A hanging X-ray shield has a yoke of 25.4 mm steel tube in front of the wearer, and this part joins the apron to it permanently. The datum is the tube's axis at the middle. The tube runs level for 142 mm each way, then turns back 37 degrees in plan and climbs at 27 degrees. A 12 kg apron hangs in front on six M5 screws, 76 mm down, at 22, 66 and 110 mm each side. Behind, a tray takes four M5 screws at 44 mm each side, 62 and 210 mm down. Each turned-back side also carries a shoulder arm on two M5 screws, 28 mm apart in plan, rising with the tube: 23 and 51 mm past its turn at 142 mm, 33 and 19 mm down. The apron's flanks need vertical tape pads, 80 x 20 mm, facing outward 252 mm from the middle, 131 mm behind the tube's axis and centred 155 mm down, with 30 N on each. It is wiped with disinfectant; 150 yearly.

All the interfaces can lie on one sheet that wraps round the wearer, so I laser cut a single blank of 4.76 mm mild steel, roll it, weld it to the tube and paint it.

The first bends turn the sides back by 37 degrees, along the tube, and their upper ears climb with it to hold the arm screws. Below, two stays 26 mm wide run on through a second bend. The two bends add up to 90 degrees, so the upturned ends face straight outward and give the tape its flat pads. The round at each end's lower rear corner is 8 mm, because one of 20 mm would leave the tape's corner 3 mm over the edge.

The 30 N at a pad act 195 mm beside and 146 mm behind the stay's root. That gives 30 × 195 / 536 = 11 MPa in bending and 30 × 146 / (0.295 × 26 × 4.76²) = 25 MPa in twist. The 4.76 mm sheet gives an M5 thread nearly six turns, so the screws need no nuts behind the apron.

CAD program (OpenSCAD, mm):

```openscad
/*
Chest plate: y is up and z runs back toward the wearer.

The origin is on the sheet's front face, 17.46 mm in front of the tube's axis.
*/

$fn = 96;
eps = 0.01;

function radians(angle) = angle * PI / 180;

// Each point and its mirror image across x = 0.
function both(points) = [for (p = points, side = [1, -1]) [side * p.x, p.y]];

TUBE_D = 25.4;
TILT = 40;
YOKE_FRONT = 142;
SHEET_T = 4.76;
WING = atan(cos(TILT));
WING_RISE = sin(TILT) / sqrt(1 + pow(cos(TILT), 2));
CHEST_R = 40;
FLANK_R = 50;
WING_L = 94;
CHEST_FLAT = YOKE_FRONT - (CHEST_R - TUBE_D / 2) * tan(WING / 2);
CHEST_WING = CHEST_FLAT + radians(WING) * (CHEST_R + SHEET_T / 2);
// the chest plate's stays carry the apron's flanks on hook and loop tape
STAY_TOP = -175;
STAY_W = 26;
HORN_TOP = -105;
HORN_X = 42;
STAY_GAP = 2;
STAY_L = WING_L - STAY_GAP / cos(WING);
CHEST_BENDS = [
    [CHEST_FLAT, WING, CHEST_R],
    [CHEST_WING + STAY_L, 90 - WING, FLANK_R - SHEET_T]
];
APRON_SCREWS = both([for (x = [22, 66, 110]) [x, -76]]);
TRAY_SCREWS = both([[44, -62], [44, -210]]);
ARM_SCREWS = [for (w = [14, 42]) [w, -40 + w * WING_RISE]];
TRAY_W = 110;

// The arc of radius r that rounds corner c between its neighbours a and b.
function fillet(a, c, b, r, steps = 24) =
    let (
        u = (a - c) / norm(a - c),
        v = (b - c) / norm(b - c),
        half = acos(u * v) / 2,
        centre = c + (u + v) / norm(u + v) * r / sin(half),
        first = c + u * r / tan(half) - centre,
        from = atan2(first.y, first.x),
        turn = sign(cross(v, u)) * (180 - 2 * half)
    )
    [for (i = [0:steps])
        let (angle = from + turn * i / steps)
        centre + r * [cos(angle), sin(angle)]];

// An outline through [x, y, radius] corners and their mirror images.
module symmetric(corners) {
    last = len(corners) - 1;
    all = concat(corners, [for (i = [last:-1:0]) [-corners[i].x, corners[i].y, corners[i].z]]);
    points = [for (c = all) [c.x, c.y]];
    n = len(all);
    polygon([for (i = [0:n - 1])
        each all[i].z > 0
            ? fillet(points[(i + n - 1) % n], points[i], points[(i + 1) % n], all[i].z)
            : [points[i]]]);
}

// Rolls the right side of a blank upward, from x and bend i outward.
module rolled(t, bends, i = 0, x = 0) {
    start = i < len(bends) ? bends[i][0] : 1000;

    linear_extrude(t)
        intersection() {
            children();
            translate([x - eps, -2000]) square([start - x + 2 * eps, 4000]);
        }

    if (i < len(bends)) {
        angle = bends[i][1];
        radius = bends[i][2];
        end = start + radians(angle) * (radius + t / 2);

        translate([start, 0, t + radius]) {
            // the blank's section at the start of the bend, swept round the bend's axis
            rotate([90, 0, 0])
                rotate(-90)
                    rotate_extrude(angle = angle, $fn = 360)
                        translate([t + radius, 0])
                            rotate(180)
                                projection(cut = true)
                                    rotate([0, 90, 0])
                                        translate([-start, 0, 0])
                                            linear_extrude(t) children();

            rotate([0, -angle, 0])
                translate([-end, 0, -t - radius])
                    rolled(t, bends, i + 1, end) children();
        }
    }
}

// Rolls both sides of a blank of thickness t upward; bends are [x where it starts, angle, inner radius].
module folded(t, bends) {
    rolled(t, bends) children();
    mirror([1, 0, 0]) rolled(t, bends) children();
}

module chest_plate_flat() {
    w = CHEST_WING;
    r = STAY_W / 2;
    horn = w + STAY_L + radians(90 - WING) * (FLANK_R - SHEET_T / 2) + HORN_X;
    foot = STAY_TOP - STAY_W;
    stay = [
        [TRAY_W / 2, STAY_TOP, 8],
        [horn - r, STAY_TOP, 8],
        [horn - r, HORN_TOP, r - 1],
        [horn + r, HORN_TOP, r - 1],
        [horn + r, foot, 8], // a 20 mm round at the rear would cut into the tape's pad
        [TRAY_W / 2, foot, 8]
    ];
    screws = concat(APRON_SCREWS, TRAY_SCREWS, both([for (s = ARM_SCREWS) [w + s.x, s.y]]));

    difference() {
        symmetric(concat(
            [
                [w + 3, 3, 0],
                [w + 54, 5 + 54 * WING_RISE, 4],
                [w + 54, -24, 4],
                [w + 10, -48, 0],
                [126, -48, 0],
                [126, -88, 6],
                [TRAY_W / 2, -88, 6]
            ],
            stay,
            [[TRAY_W / 2, -235, 6]]
        ));
        for (p = screws) translate(p) circle(2.5);
    }
}

folded(SHEET_T, CHEST_BENDS) chest_plate_flat();
```
